In a pipette controller, a manifold is fixed on a valve block in which two stems slide. This part seals the joint between them and also shuts off the pipette at each stem. Positions are x, y in mm from the pressure hole, heights from the block's deck.
- Supply holes, 1.6 mm: (0, 0) and (0, 18.7).
- Pipette ports, 3.3 mm holes in the block: (4.9, −1.4) and (5.5, 17.2). Under each, 4.2 mm below the deck, passes the flat of a stem, 5 mm wide, with a stroke of 6 mm. A groove in the flat opens the port.
- Manifold: face 1.5 mm above the deck, with lands round all air ways at 1.2 mm. Its corners are (−9.2, −5), (9.2, −5), (9.2, 21.2), (−2.2, 21.2) and (−9.2, −0.6). A 4.4 mm foot passes through at (1, 8.5). The air ways are grooves 1.8 mm wide in the manifold's underside, and this part closes them: from (4.9, −1.4) to (5.5, 17.2) and on to (3.2, 19.2), from (0, 18.7) by (−7, −1) to (−7, −3), and from (0, 0) to (0, −3).
- Air at up to 30 kPa, pressure or vacuum.
- 20,000 a year, replaceable as one piece.

Both kinds of seal lie on the same deck, so one rubber moulding makes them: a flat gasket with a spout at each pipette port.

The gasket is 1.5 mm thick and just fills the gap. The manifold's lands press it by 0.3 mm, a fifth, round each air way. It follows the manifold's outline, with a 4.7 mm hole for the foot.

Each spout hangs 4.7 mm below the deck, 0.5 mm further than the stem's flat. With the land above, 0.8 mm of its 6.2 mm is taken up, or 13%, and that presses the lip on the flat. I estimate 1.6 N with rubber of 50 Shore A, to be tested. Air at 30 kPa on the 2.4 mm lip lifts with only 4.5 mm² x 0.03 N/mm² = 0.14 N.

The spout is 3 mm across in its 3.3 mm hole, which leaves room for the rubber to bulge but steadies it against the sliding stem. It narrows to 2.4 mm at the lip, round a 1.4 mm bore. I choose NBR, 50 Shore A and greased, because the lip is rubbed at every stroke, and silicone tears and wears sooner.

CAD program (build123d, mm):

```python
"""Port seal. A gasket under the manifold, squeezed by a fifth round each air way, with a spout at each port.
A spout fills 85% of its hole and is squeezed 13% in length, so that its lip presses the stem's flat with about 1.6 N.
x and y count from the pressure hole, z from the stems' axes, 5.4 below the deck."""

import math
from build123d import *

RAKE = 16  # degrees between the manifold's x axis and the stems
TAN = math.tan(math.radians(RAKE))
TRIGGER_PITCH = 18
VALVES = [(0, 0), (TRIGGER_PITCH * TAN, -TRIGGER_PITCH)]  # fill, dispense
FLAT = 1.2
PORT_X = (12.2, 11.6)
SUPPLY_X = 6.5
DECK = 5.4
SEAL_D = 3
SEAL_BORE = 1.4
SEAL_LIP = 2.4
SEAL_T = 1.5
AIR_D = 1.6
PORT_SIDE = 3.5
MANIFOLD_FOOT = -5
MANIFOLD_HEAD = 21.2
EAR_D = 4.4
MANIFOLD_SCREWS = [(-1.8, 25.6), (1, 8.5), (7, -8.2)]


def turned(*points):
    """A body of revolution about z, from (radius, z) corners."""
    with BuildPart() as body:
        with BuildSketch(Plane.XZ):
            Polygon(*points, align=None)
        revolve(axis=Axis.Z)
    return body.part


ON_BLOCK = Pos(*VALVES[1]) * Pos(SUPPLY_X, 0) * Rot(0, 0, RAKE)
PORTS, SUPPLIES = ([(ON_BLOCK.inverse() * Pos(x + along, y)).position for (x, y), along in zip(VALVES, places)]
                   for places in (PORT_X, (SUPPLY_X, SUPPLY_X)))  # in the manifold's axes


def manifold_outline():
    front, rear = -2 * PORT_SIDE - 2.2, 9.2
    with BuildSketch() as outline:
        Polygon((front, MANIFOLD_FOOT), (rear, MANIFOLD_FOOT), (rear, MANIFOLD_HEAD), (-2.2, MANIFOLD_HEAD), (front, -0.6), align=None)
    return outline.sketch


r, tip = SEAL_D / 2, FLAT - 0.5
with BuildPart() as seal:
    extrude(Pos(0, 0, DECK) * manifold_outline(), SEAL_T, dir=(0, 0, 1))
    with Locations(*PORTS):
        add(turned((0, tip), (SEAL_LIP / 2, tip), (r, tip + 0.9), (r, DECK), (0, DECK)))
    for places, d in ((PORTS, SEAL_BORE), (SUPPLIES, AIR_D), (MANIFOLD_SCREWS[1:2], EAR_D + 0.3)):
        with Locations(*places):
            Hole(d / 2)

result = seal.part
```
